Inside a medical cart, the cables to a rising column hang in a loop. One end of the loop must be held still on the frame.

Positions are from the lift's axis, x to the right and y to the rear.

- Two upright steel posts, 25 mm square with 3 mm corner radii, stand at x = -195: one centred at y = -115, the other at y = 185.
- The cables are gripped by a split rubber bush made for a 20 mm hole. Its centre is at x = -150, y = 0, and its axis is vertical.
- The lift's carriage passes this height and reaches x = -109. Keep 10 mm clear of it.
- A tug of 50 N on the cables during service must not bend the piece for good.
- Dry room inside the cabinet; 20 a year.

The bush lies 45 mm inside the line of the posts, so a flat bridge between them needs a bulge toward the lift. I cut it from 3 mm S235 by laser, and weld it between the facing sides of the posts, 275 mm apart.

Each end is 18 mm wide, which fits the 19 mm flat between a post's corner radii. At the bush the plate widens to 72 mm, so that the 20 mm hole has metal all round. The inner edge stops at x = -132, 23 mm clear of the carriage.

The ends are the weak place. A 50 N tug bends the nearer one with about 2 N m; on 18 x 3² / 6 = 27 mm³ that is 75 MPa, or about 90 MPa with the twist from the 45 mm offset, well under the yield of 235 MPa. Two corners at the bulge are rounded to 12 mm.

The model, in OpenSCAD:

```openscad
// Harness plate.
// Holds the fixed end of the harness's hanging loop.

$fn = 96;

TOP_T = 3;
POST = 25;
POST_X = 195;
POST_YS = [-115, 185, 455];
LOOP_X = -150;
BUSH_D = 20;

eps = 0.01;
ARC_STEPS = 12;

y0 = POST_YS[0] + POST / 2;
y1 = POST_YS[1] - POST / 2;

// Points of an arc of radius r that rounds the outer corner p between a and b, counterclockwise.
function rounded(a, p, b, r) =
    let (
        start = atan2(p.y - a.y, p.x - a.x) - 90,
        end = atan2(b.y - p.y, b.x - p.x) - 90,
        n1 = [cos(start), sin(start)],
        n2 = [cos(end), sin(end)],
        centre = p - r * (n1 + n2) / (1 + n1 * n2)
    )
    [for (i = [0 : ARC_STEPS])
        let (t = start + (end - start) * i / ARC_STEPS)
        centre + r * [cos(t), sin(t)]];

module outline() {
    low = [-POST_X + 9, y0];
    loop_low = [LOOP_X + 18, -18];
    loop_high = [LOOP_X + 18, 18];
    high = [-POST_X + 9, y1];

    polygon(concat(
        [[-POST_X - 9, y0], low],
        rounded(low, loop_low, loop_high, 12),
        rounded(loop_low, loop_high, high, 12),
        [high, [-POST_X - 9, y1]]
    ));
}

module harness_plate() {
    difference() {
        linear_extrude(TOP_T) outline();
        translate([LOOP_X, 0, -eps])
            cylinder(d = BUSH_D, h = TOP_T + 2 * eps);
    }
}

harness_plate();
```
